This wall closes the pump side of a mower's welded hydraulic tank, and all suction and drain lines on that side pass through it. With y rearward and z up from the axle, the tank's folded shell has its outer corners at (250, 136), (250, 400), (-85, 400), (-195, 265) and (-195, 136); the upper three are bent to 10.5 mm outside radius. A baffle meets the wall at y = 50, up to z = 340. Two suction pipes of 27 mm bore and 42 mm foot arrive at (85, 170) and (180, 170); the larger flow is 43 l/min. A 30 mm boss with an M16 thread sits at (-134, 255), and two drain pipes of 5 mm bore at (210, 185) and (228, 215). The oil stands unpressurised. 100 a year.

The load is small: 264 mm of oil presses with about 2.3 kPa. What counts is a tight weld, so I use 5052 sheet, which welds well and needs no coating inside.

The wall is a flat 2.5 mm blank. Its outline follows the outside of the shell, including the 10.5 mm corners, so it lies on the shell's edge and the seam runs round the outside where the torch reaches it.

The openings are cut with the outline, so their positions need no marking out. Each is as wide as the bore behind it: 27 mm for suction, 16 mm for the boss, 5 mm for the drains. The feet of pipes and boss then rest on solid sheet. At 27 mm, 43 l/min flows at 1.25 m/s, gentle enough for a pump's inlet.

CAD program (OpenSCAD, mm):

```openscad
// Oil tank port side.

$fn = 96;

FLOOR_Z = 130;
OIL_Y = [-195, 250];
OIL_TOP = 400;
OIL_SLOPE = [265, -85];
TANK_T = 2.5;
TANK_BASE_T = 6;
OIL_OUTLETS = [[85, 170], [180, 170]];
OIL_DRAIN = [-134, 255];
WHEEL_DRAINS = [[210, 185], [228, 215]];
SUCTION = [32, 27];
FUEL = [8, 5];

OIL_Z = FLOOR_Z + TANK_BASE_T;
OIL_SECTION = [
    [OIL_Y[1], OIL_Z],
    [OIL_Y[1], OIL_TOP],
    [OIL_SLOPE[1], OIL_TOP],
    [OIL_Y[0], OIL_SLOPE[0]],
    [OIL_Y[0], OIL_Z]
];

// Sketched in y and z, with its thickness along +x.
module side(t) {
    rotate([90, 0, 90])
        linear_extrude(t)
            children();
}

module circles(d, points) {
    for (p = points)
        translate(p)
            circle(d = d);
}

// The upper corners are rounded; the two at the base stay sharp.
module oil_outline() {
    r = 8 + TANK_T;
    hull() {
        offset(r = r)
            offset(delta = -r)
                polygon(OIL_SECTION);
        translate([OIL_Y[0], OIL_Z])
            square([OIL_Y[1] - OIL_Y[0], 1]);
    }
}

side(TANK_T)
    difference() {
        oil_outline();
        circles(SUCTION[1], OIL_OUTLETS);
        circles(16, [OIL_DRAIN]);
        circles(FUEL[1], WHEEL_DRAINS);
    }
```
